This throw-away container carries a loaded plate of pipette tips from factory to bench, 1,000,000 a year, within 165 x 145 x 70 mm and at up to 50 °C. Heights count from the foot of the plate's rim, which is 122 x 86 mm and must be supported on all four sides. The tips hang to 34.5 mm below and stand 18.5 mm above, on a grid of 99 x 63 mm between outer centres. Gussets below the rim stay within 114.5 x 78.5 mm. In the middle of each long side a tab 24 mm long drops 6 mm and reaches 41.3 mm from the centre line, and a fingertip must get at the plate's side there, 37 mm from that line. A film lid needs a flat closed band 3.5 mm wide, 0.3 to 2 mm above the tips, with a loose margin outside it. Plate and tips weigh 0.43 N; the user grips the walls.

With so little weight to carry, a thin skin is enough, so the tub is thermoformed from 0.7 mm PET sheet. Forming leaves about 0.5 mm in the flange and 0.25 in the walls.

The rim sits on a step about 44 mm above the bench, in a chamber that leaves 1 mm a side. The points then hang 9.3 mm above the floor, and the flange's top lies 0.55 mm above the tips. Pockets on both long sides clear the tabs and leave 14 mm beside the plate for a fingertip.

Flat walls of 0.25 mm would buckle in the hand, so they carry round flutes 1.8 mm deep, 17 on each long side and 10 on each end. A groove 1 mm deep stiffens the flange and parts the lid's band from its loose margin; the flat inside it is at least 3.8 mm wide. Walls lean 3° to 4° to leave the tool. The ledge across the corners is a slight undercut, kept to 0.25 mm so that it strips off the tool.

The part in build123d (millimetres):

```python
"""Tub. Heights here count from its underside on the bench; the foot of the plate's rim stands at 44.05."""

from math import cos, radians, sin, tan
from build123d import *

FLANGE_T = 0.5
TUB_WALL = 0.25
FLANGE_L, FLANGE_W, FLANGE_R, FLANGE_Z = 148, 128, 8, 62.6
GROOVE_IN, GROOVE_W, GROOVE_D, GROOVE_R = 4, 3.6, 1, 14  # stiffens the flange and parts the seal from the lid's loose margin
CHAMBER_L, CHAMBER_W, CHAMBER_R, CHAMBER_DRAFT, STEP_Z = 124.5, 88.5, 6, 4, 43.8
POCKET_L, POCKET_OUT, POCKET_FLARE, POCKET_R, POCKET_Z = 29, 6, 15, 2, 37
WELL_L, WELL_W, WELL_R, WELL_DRAFT, FLOOR_R = 112.5, 73, 4, 3, 3
LEDGE_Z, LEDGE = 22.5, 0.25  # ledge across the corners; a deeper one would not strip off the tool
SIDE_FLUTES, END_FLUTES, FLUTE_PITCH = 17, 10, 5.35
SIDE_FLUTE_OUT, END_FLUTE_OUT, FLUTE_R, FLUTE_ARC, TOE_R = 2.5, 2, 2.1, 68, 1.8
RUN_OUT_R, RUN_OUT_ARC = 2.5, 48  # each row of flutes eases into the wall
BLEND_R, STEP_R = 1, 0.7


def lean(height, angle):
    return height * tan(radians(angle))


def inner_edges(part, level):
    """The inner edges of one level face, counted from the bottom."""
    return part.faces().filter_by(Plane.XY).sort_by(Axis.Z)[level].inner_wires()[0].edges()


def storey(outline, draft, foot, top, edge, inset):
    """One drafted storey of the tub with a rounded foot, inset from its outside."""
    with BuildPart() as part:
        with BuildSketch(Plane.XY.offset(foot + inset)):
            add(outline)
            if inset:
                offset(amount=-inset)
        extrude(amount=top - foot - inset, taper=-draft)
        if edge:
            fillet(part.edges().group_by(Axis.Z)[0], edge - inset)
    return part.part


def flutes(count, reach, inset):
    """A row of round flutes with rounded toes, its crests at y = reach on the floor, leaning with the wall."""
    radius, arc = FLUTE_R - inset, radians(FLUTE_ARC)
    half, crest = radius * sin(arc), TOE_R - inset
    flank = crest - radius * (1 - cos(arc))
    centres = [(i - (count - 1) / 2) * FLUTE_PITCH for i in range(count)]
    with BuildPart() as row:
        with BuildSketch(Plane.XY.offset(inset - TOE_R)):
            with BuildLine():
                arcs = [ThreePointArc((x - half, flank), (x, crest), (x + half, flank)) for x in centres]
                for left, right in zip(arcs, arcs[1:]):
                    TangentArc(left @ 1, right @ 0, tangent=left % 1)
                ease = JernArc(arcs[-1] @ 1, arcs[-1] % 1, RUN_OUT_R + inset, RUN_OUT_ARC)
                run = Line(ease @ 1, ease @ 1 + (ease % 1) * FLOOR_R)
                back = (run @ 1).X, -2 * FLOOR_R
                mirror([ease, run, Polyline(run @ 1, back, (0, back[1]))], about=Plane.YZ)
            make_face()
        extrude(amount=STEP_Z + BLEND_R)
        fillet(row.edges().group_by(Axis.Z)[0].sort_by(Axis.Y)[3:], TOE_R - inset)
    return Location((0, reach - TOE_R, TOE_R), (-WELL_DRAFT, 0, 0)) * row.part


def tub_form(inset=0, gauge=0):
    """The tub filled solid: its outside, or with the wall's inset and the flange's gauge the room in it."""
    top, depth = FLANGE_Z + gauge, (CHAMBER_W - WELL_W) / 2 + POCKET_OUT
    with BuildSketch() as plan:
        with Locations((0, WELL_W / 2)):
            Trapezoid(POCKET_L + 2 * lean(depth, POCKET_FLARE), depth, 90 - POCKET_FLARE, align=(Align.CENTER, Align.MIN))
        fillet(plan.vertices().group_by(Axis.Y)[-1], POCKET_R)
    pocket = storey(plan.sketch, CHAMBER_DRAFT, POCKET_Z, top, BLEND_R, inset)
    chamber = storey(RectangleRounded(CHAMBER_L, CHAMBER_W, CHAMBER_R), CHAMBER_DRAFT, STEP_Z, top, BLEND_R, inset)
    floor = RectangleRounded(WELL_L, WELL_W, WELL_R)
    waist = offset(floor, lean(LEDGE_Z, WELL_DRAFT) - LEDGE)
    lower = storey(floor, WELL_DRAFT, 0, LEDGE_Z - inset, FLOOR_R, inset)
    upper = storey(waist, WELL_DRAFT, LEDGE_Z - 2 * inset, STEP_Z + 2 * BLEND_R, 0, inset)
    side = flutes(SIDE_FLUTES, WELL_W / 2 + SIDE_FLUTE_OUT, inset)
    end = flutes(END_FLUTES, WELL_L / 2 + END_FLUTE_OUT, inset).rotate(Axis.Z, 90)
    track = Pos(0, 0, top) * RectangleRounded(FLANGE_L - 2 * GROOVE_IN, FLANGE_W - 2 * GROOVE_IN, GROOVE_R).wire()
    with BuildPart() as well:
        add([lower, upper])
        with PolarLocations(0, 2):
            add([side, end])
    with BuildPart() as form:  # the seams of chamber, pockets, well and flange are rounded; ledge and groove stay sharp
        add([chamber, pocket, pocket.rotate(Axis.Z, 180)])
        seams = new_edges(chamber, pocket, pocket.rotate(Axis.Z, 180), combined=form.part)
        fillet([edge for edge in seams if abs(edge.center().Y) > WELL_W / 2 + BLEND_R and edge.center().Z < top - BLEND_R], BLEND_R + inset)
        head = form.part
        add(well.part)
        fillet(new_edges(head, well.part, combined=form.part), STEP_R + inset)
        with BuildSketch(Plane.XY.offset(top)):
            RectangleRounded(FLANGE_L, FLANGE_W, FLANGE_R)
        extrude(amount=FLANGE_T)
        fillet(inner_edges(form, -2), BLEND_R + inset)
        with BuildSketch(Plane(track @ 0, x_dir=(track % 0).cross(Vector(0, 0, 1)), z_dir=track % 0)):
            Trapezoid(GROOVE_W - gauge / 2, GROOVE_D, 45, align=(Align.CENTER, Align.MIN))
        sweep(path=track)
    return form.part


outside, room = tub_form(), tub_form(TUB_WALL, FLANGE_T)
with BuildPart() as tub:
    add(outside)
    add(room, mode=Mode.SUBTRACT)

result = tub.part
```
